The spray tank of a farm drone needs threaded ports in its sump for a suction elbow, a level sensor and a drain cock. One design serves all three.

Requirements, measured from the outside of the sump's floor:

- The tank is HDPE with a 3 mm wall. Each port has a round 24 mm hole.
- The holes lie 26 mm from the sump's centre and 45 mm from each other. The floor is flat to a radius of 49 mm.
- The fittings have sealed M16 x 1.5 male threads, 11 mm long, and stop on a shoulder up to 23 mm across.
- The joint with the tank must be tight for good against pesticide and fertiliser, and bear the tightening of the fittings.
- The pressure is only the liquid's own head.
- 600 a year.

A 3 mm wall is too thin for an 11 mm thread, so the port has to be a separate boss that becomes one with the tank. I make it of HDPE like the tank, so that it can be spin-welded, with no glue or seal to age in the chemicals.

A flange 38 mm wide and 4 mm thick gives the weld a ring from 24 to 38 mm, about 680 mm². Flanges 45 mm apart still leave 7 mm between them, and each stays on the flat floor. A 23.4 mm pilot, 3 mm high, centres the boss in its hole while it spins.

Below the flange the body is 26 mm thick, which leaves 5 mm round the thread and a face for the fitting's shoulder. It ends 12 mm under the floor; with the pilot the thread has 15 mm, more than the fittings need. It is turned and tapped from rod in two chuckings.

The part in build123d (millimetres):

```python
"""Outlet boss. M16 x 1.5, for outlet, level sensor and drain cock; spin-welded under the sump."""

from build123d import *

LEAD_IN = 0.5
TANK_WALL = 3
OUTLET_HOLE = 24
OUTLET_THREAD = 16
OUTLET_D = 26
OUTLET_FLANGE = 38
OUTLET_FLANGE_T = 4
OUTLET_HEIGHT = 12


def outline(points, plane=Plane.XY, radius=0):
    """A polygon on a plane, with rounded corners if a radius is given."""
    with BuildSketch(plane) as sketch:
        with BuildLine():
            Polyline(*points, close=True)
        make_face()
        if radius:
            fillet(sketch.vertices(), radius)
    return sketch.sketch


def half_section(points):
    """A turned piece's half section, as (radius, z)."""
    return outline(points, Plane.XZ)


OUTLET_OUTSIDE = [(OUTLET_D / 2 - LEAD_IN, -OUTLET_HEIGHT), (OUTLET_D / 2, LEAD_IN - OUTLET_HEIGHT), (OUTLET_D / 2, -OUTLET_FLANGE_T),
                  (OUTLET_FLANGE / 2, -OUTLET_FLANGE_T), (OUTLET_FLANGE / 2, 0), (OUTLET_HOLE / 2 - 0.3, 0), (OUTLET_HOLE / 2 - 0.3, TANK_WALL)]

with BuildPart() as boss:
    revolve(half_section([(OUTLET_THREAD / 2, -OUTLET_HEIGHT), *OUTLET_OUTSIDE, (OUTLET_THREAD / 2, TANK_WALL)]), Axis.Z)

result = boss.part
```
